Above each sliding ram of a gantry loader, this bracket holds the fixed end of a small cable chain. It is fastened to the rear face of a steel post 65 mm wide, which has two M8 threads 15 and 45 mm from its outer edge, 30 mm below the level on which the chain's end link sits. The link is centred 175 mm from that same edge and 30 mm behind the post's face, and takes two M5 screws 70 mm apart, in line with the face. Chain and cables load it with about 100 N, and the ram's gutter passes 94 mm below the link's seat. The need is 24 a year.

The bracket needs one vertical face for the post and one level face for the link, at right angles. A length of 50 x 50 x 5 mm steel angle has both, so it only has to be sawn, drilled and tapped.

The vertical leg hangs down against the post, with two 9 mm holes 30 mm below the corner. Its lower edge stays 44 mm above the gutter. The level leg carries the link on two M5 threads, 30 mm out from the corner. At 220 mm long, the angle ends 10 mm beyond the farther thread.

The load hangs 130 mm beyond the nearer post screw: 100 N x 0.13 m = 13 N m. With a section modulus of about 3 cm³ that is some 4 MPa, so the size follows from room for the screws, and strength is ample.

CAD program (CadQuery, mm):

```python
"""Chain arm. Its corner lies along x; the leg along y is screwed to the post, the leg along z carries the chain."""

import cadquery as cq

SEAT_BAR, BED, SHOULDER = 15, 4, 4
SEAT = SEAT_BAR + BED
CLEAR = {3: 3.2, 5: 5.5, 6: 6.6, 8: 9, 10: 11, 16: 18, 20: 22}
GUIDE_30_TOP = 45
CHAIN_PITCH = 70
STAND_D = 65
CHAIN_ARM, CHAIN_ARM_L, CHAIN_ARM_HOLES, CHAIN_ARM_GAUGE = (50, 50, 5), 220, (15, 45), 30
CHORD = (100, 100, 6)
STAND_FACE = -CHORD[0] / 2 - SEAT - GUIDE_30_TOP
STAND_BACK = STAND_FACE + SHOULDER - STAND_D


def pair(pitch):
    return (-pitch / 2, pitch / 2)


w, h, wall = CHAIN_ARM
arm = (
    cq.Workplane("YZ")
    .polyline([(0, 0), (w, 0), (w, wall), (wall, wall), (wall, h), (0, h)])
    .close()
    .extrude(CHAIN_ARM_L)
)
post_holes = (
    cq.Workplane("XY")
    .pushPoints([(x, CHAIN_ARM_GAUGE) for x in CHAIN_ARM_HOLES])
    .circle(CLEAR[8] / 2)
    .extrude(wall)
)
chain_holes = (
    cq.Workplane("XZ")
    .pushPoints([(x - STAND_BACK, CHAIN_ARM_GAUGE) for x in pair(CHAIN_PITCH)])
    .circle(5 / 2)
    .extrude(-wall)
)

result = arm.cut(post_holes).cut(chain_holes)
```
